Closing the back of a toy gear motor, this cover also carries one end of its output shaft. Take x from the case's centre and z inward from the cover's outer face. It meets the case body at z = 6.5, on an outline of 49 × 25 mm. The shaft's 7 mm journal lies at x = -11.5, with its outer shoulder at z = -4.6, and can see 50 N sideways. The motor's tail ends at x = 11.25, z = 1.7, on a foam pad 9 mm across and 0.8 mm thick that should be squeezed by 0.2 mm. Two 2.2 mm screws enter at (21.6, 9.6) and (-21.6, -9.6); the body has 2.65 mm holes on the other diagonal. Leads leave at either end through a rubber grommet 4.4 mm wide and 3 mm high. At both ends the body has a tongue, 4.7 to 4.9 mm wide, that reaches 2 mm into the cover, to z = 4.5, and closes the space above the grommet. Yearly need: 20,000.

The shaft bearing shapes the outside. A 1.5 mm floor alone would be a short bearing, so a boss 9.6 mm across stands out 4 mm and makes it 5.5 mm long, of which the lead-in takes 0.3 mm. With 50 N on a 7 mm journal the pressure is 50 / (7 × 5.2) = 1.4 MPa, which suits plain ABS at the slow speed of an output shaft. The bore has 0.2 mm of play, and the boss stops 0.6 mm short of the shaft's shoulder.

The squeezed pad is 0.6 mm thick, so its seat must lie at z = 1.1. I sink it 0.4 mm into the floor, which also keeps the pad in place.

Two pegs on the diagonal without screws locate the cover. Outside those corners are open pockets 2 mm deep. Left solid, the plastic between pocket and peg would be a lump 4.5 mm deep and about 5.5 mm across, three times as thick as the 1.5 mm walls, and it would leave sink marks or voids. So each corner has a blind hole 2.4 mm across and 3 mm deep from the pocket's floor, which leaves 1.5 mm under the peg. Both ends have a lead notch, so one cover serves either direction. It is injection moulded, and the notches' sides lean 3.5 degrees, because the two halves of the mould close on each other there.

The part in CadQuery (millimetres):

```python
"""Rear cover."""

import math
import cadquery as cq

DRAFT = 0.6  # degrees, on moulded walls
SHUT_OFF = 3.5  # degrees, where the halves of a mould close on each other
INSIDE_R, FLOOR_R = 0.9, 0.75  # between the walls of a moulded shell, and between wall and floor
LEAD_IN = 0.3
CASE_L = 49
CASE_W = 25
CASE_WALL, CASE_CORNER, CASE_EDGE = 1.5, 2, 0.8
REAR_SEAM = 6.5
GEAR_SEAM = 30.5
GEAR_DECK = 1.5
CORNER_X, CORNER_Y, COLUMN_R, CASE_HOLE = 21.6, 9.6, 2.6, 2.4
POCKET_R, POCKET_DEPTH = 2.6, 2
NOTCH_W = 4.4
PIT_X, PIT_D, PIT_DEPTH = 20, 1.6, 0.3  # in the rear cover's face
LIP_H = 1.2
SHAFT_X = -11.5
REAR_BOSS_D, REAR_BOSS = 9.6, 4
RUNNING = 0.2  # play in moulded bearings
MODULE = 0.5
STAGES = ((9, 33), (10, 39), (16, 33), (10, 39))
PIN_X = SHAFT_X + MODULE * sum(STAGES[3]) / 2
CAN_X = PIN_X + MODULE * sum(STAGES[0]) / 2
JOURNAL_D = 7
CAN_L = 25
CAN_TAIL = 2.3
MOTOR_PAD = 0.8
MOTOR_PAD_SQUEEZE = 0.2
MOTOR_PAD_SEAT_D = 10.6
CAN_Z = GEAR_SEAM - GEAR_DECK
MOTOR_PAD_Z = CAN_Z - CAN_L - CAN_TAIL + MOTOR_PAD_SQUEEZE - MOTOR_PAD


def slope(height, degrees=DRAFT):
    """How far a drafted wall leans over that height."""
    return height * math.tan(math.radians(degrees))


def level(z):
    return cq.Workplane("XY", origin=(0, 0, z))


def revolved(points):
    """Round feature about the shaft, from its half section (r, z)."""
    return cq.Workplane("XZ", origin=(SHAFT_X, 0, 0)).polyline(points).close().revolve(360, (0, 0), (0, 1))


def circles(points, d, z=0):
    return level(z).pushPoints(points).circle(d / 2)


CORNERS = [(sx * CORNER_X, sy * CORNER_Y) for sx in (-1, 1) for sy in (-1, 1)]
SCREW_CORNERS = [(x, y) for x, y in CORNERS if x * y > 0]
POCKET_CORNERS = [(x, y) for x, y in CORNERS if x * y < 0]
NECK = slope(GEAR_SEAM - REAR_SEAM)  # by which the body narrows toward the gear cover


def case_outline(inset=0):
    return (
        cq.Sketch()
        .rect(CASE_L - 2 * inset, CASE_W - 2 * inset)
        .vertices()
        .fillet(max(CASE_CORNER - inset, 0.6))
        .reset()
    )


def corner_blocks(corners, r):
    """Round toward the middle of the case, and running out past its walls."""
    return (
        cq.Sketch()
        .push([(x + math.copysign(r, x), y + math.copysign(r, y)) for x, y in corners])
        .rect(4 * r, 4 * r)
        .reset()
        .vertices()
        .fillet(r)
        .reset()
    )


def room_outline(inset, narrower):
    """The inside of the case, less its four corner columns."""
    wx, wy = CASE_L / 2 - inset - CASE_WALL, CASE_W / 2 - inset - CASE_WALL
    r = COLUMN_R - narrower
    cx, cy = CORNER_X - r, CORNER_Y - r
    points = [
        (wx, -cy), (wx, cy), (cx, cy), (cx, wy), (-cx, wy), (-cx, cy),
        (-wx, cy), (-wx, -cy), (-cx, -cy), (-cx, -wy), (cx, -wy), (cx, -cy),
    ]
    return (
        cq.Sketch()
        .polygon(points + points[:1])
        .vertices("not(<X or >X or <Y or >Y)")
        .fillet(r)
        .reset()
        .vertices("<X or >X or <Y or >Y")
        .fillet(INSIDE_R)
        .reset()
    )


def case_room(z, inset, depth):
    """The hollow of a case part, from its mouth at z down to its floor."""
    lean = slope(depth)
    floor = room_outline(inset + lean, 0).moved(cq.Location(cq.Vector(0, 0, -depth)))
    return (
        level(z)
        .placeSketch(room_outline(inset, lean), floor)
        .loft(ruled=True)
        .faces("<Z")
        .edges()
        .fillet(FLOOR_R)
    )


def notch_outline(bottom, top):
    """A lead notch between two heights, as seen along the case; its sides lean."""
    half = lambda z: NOTCH_W / 2 + slope(z - CASE_WALL, SHUT_OFF)
    return (
        cq.Workplane("YZ")
        .polyline([(-half(bottom), bottom), (half(bottom), bottom), (half(top), top), (-half(top), top)])
        .close()
    )


depth, boss, bore = REAR_SEAM - CASE_WALL, REAR_BOSS_D / 2, (JOURNAL_D + RUNNING) / 2

part = (
    cq.Workplane(cq.Plane((0, 0, REAR_SEAM), (1, 0, 0), (0, 0, -1)))
    .placeSketch(case_outline())
    .extrude(REAR_SEAM, taper=DRAFT)
    .faces("<Z")
    .edges()
    .fillet(CASE_EDGE)
    .cut(case_room(REAR_SEAM, 0, depth))
)

# Empty pockets on the diagonal without screws; their pegs locate the cover in the body
pocket_walls = (
    level(CASE_WALL)
    .placeSketch(corner_blocks(POCKET_CORNERS, POCKET_R + 1.1))
    .extrude(POCKET_DEPTH)
    .intersect(level(CASE_WALL).placeSketch(case_outline(CASE_WALL / 2)).extrude(POCKET_DEPTH))
)
part = (
    part.union(pocket_walls)
    .cut(level(0).placeSketch(corner_blocks(POCKET_CORNERS, POCKET_R)).extrude(POCKET_DEPTH))
    .cut(circles(POCKET_CORNERS, CASE_HOLE, POCKET_DEPTH).extrude(depth - POCKET_DEPTH, taper=DRAFT))  # leaves one wall's thickness under each peg
    .union(circles(POCKET_CORNERS, CASE_HOLE + NECK - RUNNING, REAR_SEAM).extrude(2 * LIP_H, taper=2 * DRAFT))
    .cut(circles(SCREW_CORNERS, CASE_HOLE).extrude(REAR_SEAM))
    .cut(notch_outline(CASE_WALL, REAR_SEAM).extrude(CASE_L / 2, both=True))
    .cut(circles([(PIT_X, 0)], PIT_D).extrude(PIT_DEPTH))
)

# Seat of the pad under the motor's end, and the bearing of the rear shaft
part = (
    part.cut(circles([(CAN_X, 0)], MOTOR_PAD_SEAT_D, MOTOR_PAD_Z).extrude(CASE_WALL - MOTOR_PAD_Z))
    .union(revolved([(0, 0), (boss, 0), (boss - slope(REAR_BOSS), -REAR_BOSS), (0, -REAR_BOSS)]))
    .cut(revolved([(0, -REAR_BOSS), (bore, -REAR_BOSS), (bore + slope(REAR_BOSS), CASE_WALL - LEAD_IN), (bore + LEAD_IN, CASE_WALL), (0, CASE_WALL)]))
)

result = part
```
